Please design the hand screw that keeps a satellite's folding boom shut on the ground. It comes out before flight, and forgetting it would lose the experiment, so it must catch the eye.

Datum is the outer face of the fixed seat, of 6061 aluminium, which has an M3 thread 5.5 mm deep. On it lie a 4.2 mm pad and the 3 mm boom, both with 3.4 mm holes on the screw's axis. The boom ends 7 mm beyond that axis, and the nearest screw heads, 4 mm across, are 12.4 mm away. Fingers may tighten it to 0.3 N m. In a vibration test the boom can pull 30 N on it. We need one a year.

Fingers load this screw more than the boom does. A torque of 0.3 N m on an M3 thread gives about 0.3 / (0.2 × 0.003) = 500 N. At the narrowest section, a 2.3 mm neck, that is 120 MPa, which 7075 aluminium carries easily even with the twist added. The boom's 30 N adds 7 MPa.

It is turned in one piece. The knob is 12 mm across and 6 mm high: enough to grip, and still 1 mm inside the end of the boom. Red paint makes it hard to overlook; the thread stays unpainted. Screw and seat are both aluminium, and dry threads of it gall and can seize, so the thread gets a smear of PFPE vacuum grease each time before it goes in. Even so the pull stays below the 500 N above, because the wide head takes most of the torque: with friction of 0.1 in the greased thread and 0.15 under the dry head, each newton of pull takes about 0.81 N mm, so 0.3 N m gives about 370 N.

Under the head, 7.2 mm of grip matches pad and boom. The thread is 4.5 mm long, so it stops 1 mm short of the end of the seat's thread and comes free after nine turns. The neck above it, 1.5 mm long, gives the threading tool room to run out.

The model, in CadQuery:

```python
"""Lock screw. Remove before flight; z = 0 is the face under the head."""

import cadquery as cq

AXIS_Z = 3.5
KNUCKLE_R = 2.7
BOOM_T = 3
BOOM_BACK = AXIS_Z + KNUCKLE_R
BOOM_FRONT = BOOM_BACK + BOOM_T
KNOB_D = 12
KNOB_H = 6
KNOB_NECK = (2.3, 1.5)
KNOB_THREAD = 4.5  # PFPE vacuum grease each time: dry, it can seize in the aluminium seat
SEAT_T = 2
LOCK_GRIP = BOOM_FRONT - SEAT_T


def lathe(*profile):
    """Revolves a half section, given as (diameter, z), about Z."""
    half = cq.Workplane("XZ").polyline([(d / 2, z) for d, z in profile]).close()
    return half.revolve(360, (0, 0), (0, 1))


tip, (neck, relief) = -LOCK_GRIP - KNOB_THREAD, KNOB_NECK
knob = lathe((0, tip), (2.3, tip), (3, tip + 0.35), (3, -LOCK_GRIP), (neck, -LOCK_GRIP), (neck, relief - LOCK_GRIP), (3, relief - LOCK_GRIP),
             (3, 0), (KNOB_D, 0), (KNOB_D, KNOB_H - 1.2), (KNOB_D - 2.4, KNOB_H), (0, KNOB_H))

result = knob
```
